A cable channel in a welding robot's cast arm needs closing against spatter and knocks. Seen from outside, with z measured up the arm from its shoulder axis and x from its middle, the flat rim, measured over its rounded edges, is about 135 mm wide at z = 82, 110 at 200, 98 at 330 and 92 at 484, with M5 threads at (−52, 92), (36, 116) and (±33, 474); a 36 mm cable sleeve swings in at the lower end around x = −12, z = 105, and a saddle for a 44 mm cable bundle sits on top, screwed through to M5 threads at (35.6, 304.2) and (−35.6, 267.8). Fitters handle it whenever they reach the cables.

The rim is flat, so a flat piece will do: 3.04 mm S235 sheet, laser-cut and powder coated. Steel stands up to spatter, and no bend or tool is needed.

The outline follows the casting and stays up to 3 mm inside its edge: 109 mm wide at z = 200, 97 at 330 and 90 at the top. Large arcs join the straight runs. At the lower end a notch reaches up to z = 112. It is 54 mm wide at its top and opens to 66 mm, so the 36 mm sleeve can move as the shoulder turns.

Six 5.5 mm holes take M5 screws. Four hold the cover alone, and the middle two also hold the saddle, so the bundle's pull goes through the sheet straight into the casting. Both faces' outer edges are chamfered 0.3 mm for the fitters' hands.

CAD program (build123d, mm):

```python
"""Arm cover. Closes the harness channel; the harness enters through the notch at the shoulder.

Drawn lying flat: x is as on the arm, y is the height up the arm from the shoulder axis, and z = 0 is the face that lies on the rim."""

import math
from build123d import *

ADD, CUT = Mode.ADD, Mode.SUBTRACT
CLEAR = {3: 3.4, 4: 4.5, 5: 5.5, 6: 6.6, 8: 9, 10: 11, 12: 13.5, 16: 17.5}
SHEET = 3.04
EDGE_BREAK = 0.3  # on cut edges that a hand meets


def circle(pcd, count, start=0, centre=(0, 0)):
    """Evenly spaced spots on a pitch circle."""
    return [polar(pcd / 2, start + 360 * k / count, centre) for k in range(count)]


def polar(r, angle, centre=(0, 0)):
    return (centre[0] + r * math.cos(math.radians(angle)), centre[1] + r * math.sin(math.radians(angle)))


ARM_ROWS = [(-20, 80, -68, -97), (20, 81, -68, -116), (62, 74, -68, -153), (100, 66, -69, -161), (200, 57, -73, -161), (330, 51, -75, -161),
            (440, 48, -73, -161), (490, 48, -68, -158), (530, 51, -59, -130), (560, 55, -55, -108), (590, 55, -55, -97)]  # z, half width, inner y, outer y
SADDLE_Z = 286
SADDLE_TURN = 27
SADDLE_HALF = 40
ARM_COVER_SCREWS, SADDLE_SCREWS = [(-52, 92), (36, 116), (-33, 474), (33, 474)], circle(2 * SADDLE_HALF, 2, SADDLE_TURN, (0, SADDLE_Z))


def point(axis, s, a=0, b=0):
    return Vector({"x": (s, a, b), "y": (a, s, b), "z": (a, b, s)}[axis])


def sketch(corners):
    """A flat face through (point, corner radius) pairs."""
    ends = []
    for (before, _), (here, r), (after, _) in zip(corners[-1:] + corners, corners, corners[1:] + corners[:1]):
        u, v = (before - here).normalized(), (after - here).normalized()
        half = math.radians(u.get_angle(v)) / 2
        run = r / math.tan(half) if r else 0
        ends.append((here + u * run, here + (u + v).normalized() * (r / math.sin(half) - r) if r else None, here + v * run))
    edges = []
    for (a, middle, b), following in zip(ends, ends[1:] + ends[:1]):
        if middle is not None:
            edges.append(Edge.make_three_point_arc(a, middle, b))
        if (following[0] - b).length > 1e-5:
            edges.append(Edge.make_line(b, following[0]))
    return Face(Wire(edges))


def outline(axis, s, corners):
    return sketch([(point(axis, s, *c[:2]), c[2] if len(c) > 2 else 0) for c in corners])


def block(axis, corners, start, end, mode=ADD, draft=0):
    """An extruded outline, which narrows by its draft from start to end."""
    extrude(outline(axis, start, corners), abs(end - start), dir=point(axis, math.copysign(1, end - start)), taper=draft, mode=mode)


def turned(axis, profile, spots=((0, 0),), mode=ADD):
    """A profile of (radius, place, corner radius) revolved about each spot."""
    side = (0, 1) if axis == "x" else (1, 0)
    shape = Solid.revolve(sketch([(point(axis, c[1], c[0] * side[0], c[0] * side[1]), c[2] if len(c) > 2 else 0) for c in profile]), 360, Axis((0, 0, 0), point(axis, 1)))
    with Locations(*[point(axis, 0, *spot) for spot in spots]):
        add(shape, mode=mode)


def rod(axis, d, start, end, spots=((0, 0),), mode=ADD, bore=0):
    turned(axis, [(bore / 2, start), (d / 2, start), (d / 2, end), (bore / 2, end)], spots, mode)


def holes(axis, d, start, end, spots=((0, 0),)):
    rod(axis, d, start, end, spots, CUT)


def rim(plate, *sides):
    """The outer edges of a plate's underside (0) or top (-1)."""
    return [edge for side in sides for edge in plate.faces().sort_by(Axis.Z)[side].outer_wire().edges()]


edge = [(half - 2.5, z, 400) for z, half, *_ in ARM_ROWS[4:6]]
with BuildPart() as cover:
    block("z", [(-65, 82, 4), (-42, 82, 4), (-36, 112, 5), (18, 112, 5), (24, 100, 4), (63, 100, 4), *edge, (45, 484, 5), (-45, 484, 5), *[(-x, z, r) for x, z, r in edge[::-1]]], 0, SHEET)
    chamfer(rim(cover, 0, -1), EDGE_BREAK)
    holes("z", CLEAR[5], 0, SHEET, ARM_COVER_SCREWS + SADDLE_SCREWS)

result = cover.part
```
